This piece sits on top of a square carbon tube, 16 mm outside and 12 inside, and guides it between two 15 mm square bars whose centres lie 23 mm either side of the tube's axis. It holds a plastic shoe round each bar: a channel 23 mm across and 16 mm high that opens outward, its back 11.4 mm and its ends 30 mm from the tube's axis, with one leg to be closed on the bar as it wears. That leg has a dimple for a screw's end in its outer face, Ø6.1 and 2 mm deep, 24 mm from the tube's axis and at mid-height. The shaft passes 7 N m, and at the ends of its stroke 2 kN comes through a Ø14 buffer on top or a buffer round the tube below. It must pass a Ø80 bore at assembly; 60 a year.

Twist arrives as a pair of forces on the bars, 7,000 / 46 = 152 N each, so two stiff jaws on a solid middle are enough. I mill the whole piece from 6061.

The block is 60 × 38 × 18 mm and measures under 71 mm across corners, so it passes the bore. Each jaw has 0.4 mm of spare room on one side. There an M6 set screw, in 7 mm of metal, closes the shoe's leg and takes up wear. Its end stands in the leg's dimple and keeps the shoe from sliding out of the jaw. The 22.8 mm between the jaws gives the Ø14 buffer a full landing.

A tenon 11.8 mm square and 30 mm long enters the tube with 0.2 mm for glue. At 2 kN its 1,300 mm² of glued faces carry 1.5 MPa. A Ø3 cross hole takes a pin as a second hold, should the glue fail.

The model, in FreeCAD:

```python
"""Slider. Carries a shoe on each guide bar; its tenon points to +z."""

import FreeCAD as App
import Part
from FreeCAD import Vector

LEAD = 0.5  # lead-in chamfer
BOND = 0.2  # glue gap on a diameter
BAR = 15
BAR_X = 23
INNER = 16
INNER_WALL = 2
TENON_L = 30
TENON_R = 1.5
TENON = INNER - 2 * INNER_WALL - BOND  # glued into the tube
SLIDER_W, SLIDER_T, SLIDER_H, SLIDER_R, SLIDER_PIN = 60, 38, 18, 3, 3
SHOE_T = 4
SHOE_PLAY = 0.03
SHOE_END_PLAY = 0.1
GIB_X = 24
GIB_ROOM = 0.4


def upright_edges(shape):
    return [e for e in shape.Edges if e.BoundBox.ZLength > 1]


def tenon():
    """Square end that enters the inner tube, standing on z = 0."""
    end = Part.makeBox(TENON, TENON, TENON_L, Vector(-TENON / 2, -TENON / 2, 0))
    end = end.makeFillet(TENON_R, upright_edges(end))
    return end.makeChamfer(LEAD, [e for e in end.Edges if e.CenterOfMass.z > TENON_L - 0.01])


SHOE_WAY = (BAR_X - BAR / 2 - SHOE_END_PLAY, (BAR + SHOE_PLAY) / 2)  # (x, y) of a corner inside a shoe
SHOE_BACK, SHOE_HALF = SHOE_WAY[0] - SHOE_T, SHOE_WAY[1] + SHOE_T


def slider_jaws(end):
    """The room for a shoe, open toward +x as far as end."""
    room = Part.makeBox(end - SHOE_BACK, 2 * SHOE_HALF + GIB_ROOM, SLIDER_H, Vector(SHOE_BACK, -SHOE_HALF, -SLIDER_H))
    return room.makeFillet(SLIDER_R, [e for e in upright_edges(room) if e.CenterOfMass.x < SHOE_BACK + 0.01])


slider = Part.makeBox(SLIDER_W, SLIDER_T, SLIDER_H, Vector(-SLIDER_W / 2, -SLIDER_T / 2, -SLIDER_H))
slider = slider.makeFillet(SLIDER_R, upright_edges(slider))
jaws = slider_jaws(SLIDER_W)
slider = slider.cut(jaws).cut(jaws.mirror(Vector(0, 0, 0), Vector(1, 0, 0)))
slider = slider.fuse(tenon()).removeSplitter()
slider = slider.cut(Part.makeCylinder(SLIDER_PIN / 2, INNER, Vector(0, -INNER / 2, TENON_L / 2), Vector(0, 1, 0)))
for s in (-1, 1):
    slider = slider.cut(Part.makeCylinder(3, SLIDER_T / 2, Vector(s * GIB_X, SLIDER_T / 2, -SLIDER_H / 2), Vector(0, -1, 0)))  # M6

result = slider
Part.show(result)
```
